- Pivot for one leg of a tripod, put in from one side with a key.
- Datum: the seat under its head, at the bottom of a recess 10 mm wide and 2.8 mm deep.
- From the seat: ear with a 6.0 mm bore, 0 to 11 mm, broken by a cored pocket from about 3 to 7.5 mm; leg eye and washers, 6.0 mm bore, 11 to 23 mm; second ear, 6.0 mm bore to about 25.6 mm, a cored pocket to about 28.8 mm, then tapped M5 to its outer face at 36.8 mm. The tapped mouth is countersunk to about 8 mm.
- The leg turns on it. A small screw in the leg presses on it to make drag, and tries to turn it with up to 1 N m either way.
- Side load 70 N. The head may not stand out of its ear, nor the tip by more than 0.5 mm.
- Outdoors, light rain. 60,000 a year.

The leg must turn on something smooth, while the far ear has to hold it, so I give the screw a plain shank and a smaller threaded tip. The shank is 5.95 mm and runs 26 mm with its chamfer, through the first ear and the leg and 3 mm into the second ear. Both ears thus carry it, and no thread rubs in the eye.

The last 9 mm is M5. About 6.5 mm of it counts as engaged. The drag could unscrew it, so it is bonded with high-strength threadlocker: π × 4.5 × 6.5 × 10 MPa × 2.25 mm gives about 2 N m against 1 N m. The bond strength is an assumption to be tested.

The head is 9.5 mm wide and 2.75 mm high, with a 3 mm hexagon socket, and stays inside its recess. Cold heading in C10C steel suits the number, with the thread rolled and the whole zinc plated.

The part in OpenSCAD (millimetres):

```openscad
// Hinge screw. The leg turns on its plain shank; only its M5 tip is threaded, and is locked in the hub with high-strength threadlocker against the leg's drag.

$fn = 96;

HINGE_D = 6;
HINGE_SHANK = 26;
HINGE_SCREW_L = 37;
HINGE_THREAD = 9;

HINGE_SCREW_HEAD = [
    [HINGE_D / 2 - 0.025, 1 - HINGE_SHANK],
    [HINGE_D / 2 - 0.025, 0],
    [4.75, 0],
    [4.75, 0.6],
    [4, 1.7],
    [2.4, 2.75],
    [0, 2.75]
];
HINGE_BLANK_R = 2.24;
HINGE_KEY = 3;
HINGE_SOCKET = 1;

end = -HINGE_SCREW_L;
run_out = HINGE_THREAD - HINGE_SCREW_L;

// Revolves an outline of [radius, height] points about the Z axis.
module revolved(points) {
    rotate_extrude() polygon(points);
}

module screw() {
    revolved(concat(
        [
            [0, end],
            [2.5, end],
            [2.5, run_out],
            [HINGE_BLANK_R, run_out],
            [HINGE_BLANK_R, -HINGE_SHANK]
        ],
        HINGE_SCREW_HEAD
    ));
}

module socket() {
    translate([0, 0, HINGE_SOCKET])
        cylinder(h = HINGE_KEY, d = HINGE_KEY / cos(30), $fn = 6);
}

difference() {
    screw();
    socket();
}
```
